Each end of a stilt's glass-epoxy leaf spring needs a fitting that joins it to a cross pivot. The spring's end is flat, 30 mm wide and 10.5 mm thick, with two M6 bolts 42 mm apart along it and no hole between. The pivot's axis lies midway between the bolts, 8.5 mm off the spring's near face. An M8 bolt at 12 Nm clamps the fitting on to the ends of a sleeve 43.6 mm long, on which the neighbouring part turns. At one end of the spring, a stop block 22 mm long and 25 mm wide is bonded to the far face, centred between the bolts. Landings load the pivot with up to 3,000 N. The stilt is used outdoors, and 8,000 fittings are needed a year.

The fitting is a U of 4 mm S355 that wraps the spring from its far side, so the pivot's ears stand clear of its edges. Inside it is 43.6 mm wide, to match the sleeve. Its bends have a 4 mm inside radius, which leaves 35.6 mm of flat for the 30 mm spring to bed on.

Two bands, 18 mm wide, carry the bolts. The 24 mm gap between them takes the stop block with 1 mm to spare at each end, and runs 6 mm down into the walls.

Each wall tapers to an ear of 11 mm radius round the pivot. There 1,500 N bears on 8 × 4 mm, or 47 MPa. The bands work harder, at an estimated 260 MPa against a yield of 355, so they need a test. At 8,000 a year blanking and pressing pay. Zinc plating follows.

The model, in CadQuery:

```python
"""Spring bracket. Two bands over the spring, and an ear on each side for the pivot."""

import math

import cadquery as cq

sheet = 3
inner_w = 35  # inside the channel of 3 mm sheet that turns on the sleeve at one end of the spring
outer_w = inner_w + 2 * sheet
ear_gap = outer_w + 2.6  # between the ears: the sleeve's length
m6_hole = 6.6
m8_hole = 8.4
steel, steel_r = 4, 4
bracket_depth, bracket_ear, band_w, band_pitch, notch_depth = 19, 11, 18, 42, 6

width = ear_gap + 2 * steel
half = (band_pitch + band_w) / 2
top = bracket_depth + steel
shoulder = bracket_depth - steel_r - notch_depth


def block(length, width, bottom, top):
    """A block centred on the z axis, from bottom to top."""
    return (
        cq.Workplane("XY", origin=(0, 0, bottom))
        .box(length, width, top - bottom, centered=(True, True, False))
    )


# The channel, open at the bottom, with the band holes in its web
inside = block(2 * half, ear_gap, -bracket_ear, bracket_depth).faces(">Z").edges("|X").fillet(steel_r)
channel = (
    block(2 * half, width, -bracket_ear, top)
    .faces(">Z").edges("|X").fillet(steel + steel_r)
    .cut(inside)
    .faces(">Z").workplane(origin=(0, 0, 0))
    .rarray(band_pitch, 1, 2, 1)
    .hole(m6_hole)
)

# The side outline: each slope runs from the shoulder to a tangent on the ear
angle = math.atan2(shoulder, half) - math.acos(bracket_ear / math.hypot(half, shoulder))
slope_x, slope_z = bracket_ear * math.cos(angle), bracket_ear * math.sin(angle)
outline = (
    cq.Workplane("XZ")
    .moveTo(-half, top)
    .lineTo(-half, shoulder)
    .lineTo(-slope_x, slope_z)
    .threePointArc((0, -bracket_ear), (slope_x, slope_z))
    .lineTo(half, shoulder)
    .lineTo(half, top)
    .close()
    .moveTo(0, 0)
    .circle(m8_hole / 2)
    .extrude(width, both=True)
)

# The gap between the bands, down into the walls
notch = (
    block(band_pitch - band_w, 2 * width, shoulder, top + 1)
    .faces("<Z").edges("|Y").fillet(notch_depth - 1)
)

result = channel.intersect(outline).cut(notch)
```
